- Needed: 150,000 a year, for a micro linear servo used outdoors.
- It turns at up to 14,500 rpm and drives a plastic nut 0.5 mm per turn.
- Positions along the axis, in mm from the circuit board's edge at the gear end:
  - gear wheel, bore 1.18, from -1.55 to -0.05, carrying 1.6 mN m
  - plain bearing hole, 1.65 across, from 0.55 to 1.3
  - nut's thread, working from 1.8 to 20.65
  - ball bearing 1 x 3 x 1, inner ring 1.6 outside, from 21.25 to 22.25
  - collar, bore 0.8, from 22.25 to 25.7, pressed against the inner ring
- Thrust: 3.2 N either way, 4.2 N at stall, up to about 9 N for a moment when the nut meets a stop; all taken by the ball bearing.
- Assembly: the screw goes in from the gear end, with its wheel on, and is wound through the nut into the ball bearing.

Everything beyond the thread has to pass through the nut, so the diameters step down toward the collar: 1.6 mm for journal and thread, a 1.36 mm shoulder, 0.995 for the ball bearing and 0.815 for the collar.

That order also settles the thread. One start of 0.5 mm pitch would leave the nut a bore of about 1.06 mm, and no useful shoulder would pass it. Two starts of 0.25 mm give the same travel, and the nut can be drilled 1.4 mm.

The bearing's journal ends at 22.2 mm, 0.05 short of the ring's face, so the collar clamps the ring and not the step.

Stainless 304 resists damp. I turn it from bar on a sliding-head lathe and roll the thread. Heading it from wire would waste less, but both ends are thinner than the middle, and the step from 1.6 mm down to 0.815 takes away 74% of the section, too much to squeeze cold in 304. The wheel's seat is 1.2 mm with a rolled knurl; its shear stress is 16 x 1.6 / (π x 1.2³) = 4.7 MPa. Journals, shoulder and pin are ground together, so they run true.

The model, in CadQuery:

```python
"""Leadscrew. Along z, counted from the circuit board's edge at the gear end: the wheel's seat, a plain journal, the thread, the bearing's shoulder and journal, and the collar's pin."""

import cadquery as cq

WHEEL_X = -1.55
HUB_L = 1.5
LEAD_IN = 0.1
POCKET_X = 21.25
BEARING_BORE = 1
LEADSCREW_X0, LEADSCREW_X1 = WHEEL_X - 0.05, 25.7
SEAT_D, SEAT_X1 = 1.2, WHEEL_X + HUB_L
THREAD_D = 1.6
THREAD_X1 = 20.7
SHOULDER_D = 1.36
JOURNAL_D, PIN_X = BEARING_BORE - 0.005, 22.2
COLLAR_BORE, COLLAR_PRESS = 0.8, 0.015
PIN_D = COLLAR_BORE + COLLAR_PRESS

# The seat is drawn plain; its rolled knurl stands about 0.05 proud
screw = (
    cq.Workplane("XY", origin=(0, 0, LEADSCREW_X0))
    .circle(SEAT_D / 2)
    .extrude(SEAT_X1 - LEADSCREW_X0)
    .faces("<Z")
    .edges()
    .chamfer(LEAD_IN)
    .faces(">Z")
    .workplane()
    .circle(THREAD_D / 2)
    .extrude(THREAD_X1 + LEAD_IN - SEAT_X1)
    .faces(">Z")
    .edges()
    .chamfer(LEAD_IN)
    .faces(">Z")
    .workplane()
    .circle(SHOULDER_D / 2)
    .extrude(POCKET_X - THREAD_X1 - LEAD_IN)
)
for d, length in ((JOURNAL_D, PIN_X - POCKET_X), (PIN_D, LEADSCREW_X1 - PIN_X)):
    screw = (
        screw.faces(">Z")
        .workplane()
        .circle(d / 2)
        .extrude(length)
        .faces(">Z")
        .edges()
        .chamfer(LEAD_IN * 0.8)
    )

result = screw
```
